This plate closes the underside of a floor-standing robot's cast base and carries a circuit board and a battery inside it.

Datum: the swing axis, x rearward, y across, in mm.

- Recess in the base, 8 deep: front half-round of radius 165, sides at y ±166 as far as x 80, narrowing to ±124 at x 130 (corners rounded 60 and 30), ending at x 369 with 14 mm corners.
- M6 threads in the base at (0, ±158), (−137, ±79), (170, ±116) and (340, ±116). Their button heads are 3.3 high and must not touch the floor.
- Board posts with M3 studs at x 288 and 348, y −35 and 75.
- Battery holder on M3 screws at x 285 and 351, y −62.
- Board and battery are fitted from inside and weigh little.
- Dusty, sometimes damp hall floor.
- 400 a year.

The plate only has to shut the recess and hold two light items, so flat DC01 sheet is enough. At 400 a year the laser cuts the outline without a tool.

The recess sets the thickness. Sheet of 3 mm and a 3.3 mm screw head add up to 6.3 mm, which leaves 1.7 mm above the floor. The same 3 mm gives an M3 thread six turns, so board posts and battery screws go straight into the plate and need no nuts.

The outline follows the recess 1 mm inside its edge, so the plate still drops in when both are painted. Eight 6.6 mm holes take the M6 screws. Paint protects it from the damp floor.

CAD program (CadQuery, mm):

```python
"""Bottom plate.

From the swing axis x runs across and y rearward, so the brief's x and y are swapped. z = 0 is the face against the base, and z points down.
"""

import math
import cadquery as cq


def polar(radius, angle):
    return radius * math.cos(math.radians(angle)), radius * math.sin(math.radians(angle))


def grid(us, vs):
    return [(u, v) for u in us for v in vs]


def both_sides(half):
    """An outline that is symmetric about the y axis, from one half."""
    return half + [(-x, y, radius) for x, y, radius in half[::-1]]


CLEAR = {6: 6.6}
SHEET = 3
BOTTOM = both_sides([(166, -166, 165), (166, 80, 60), (124, 130, 30), (124, 369, 14)])
BOTTOM_SCREWS = [polar(158, a) for a in (0, 180, 240, 300)] + grid((-116, 116), (170, 340))
BOARD_AT = (20, 318)
BOARD_HOLES = grid((-55, 55), (-30, 30))
BATTERY_AT, BATTERY_HOLES = (-62, 318), grid((0,), (-33, 33))  # beside the board


def outline(corners):
    """A polygon of (x, y, corner radius)."""
    wire = cq.Wire.makePolygon([cq.Vector(x, y, 0) for x, y, _ in corners], close=True)
    for x, y, radius in corners:
        corner = min(wire.Vertices(), key=lambda p: (p.Center() - cq.Vector(x, y, 0)).Length)
        wire = wire.fillet2D(radius, [corner])
    return wire


cover = (
    cq.Workplane("XY")
    .add(outline(BOTTOM))
    .toPending()
    .offset2D(-1)
    .extrude(SHEET)
    .faces(">Z")
    .workplane(origin=(0, 0, SHEET))
    .pushPoints(BOTTOM_SCREWS)
    .hole(CLEAR[6])
)

# Threads at their major diameter
# board posts
cover = cover.faces(">Z").workplane(origin=(*BOARD_AT, SHEET)).pushPoints(BOARD_HOLES).hole(3)
# battery holder
cover = cover.faces(">Z").workplane(origin=(*BATTERY_AT, SHEET)).pushPoints(BATTERY_HOLES).hole(3)

result = cover
```
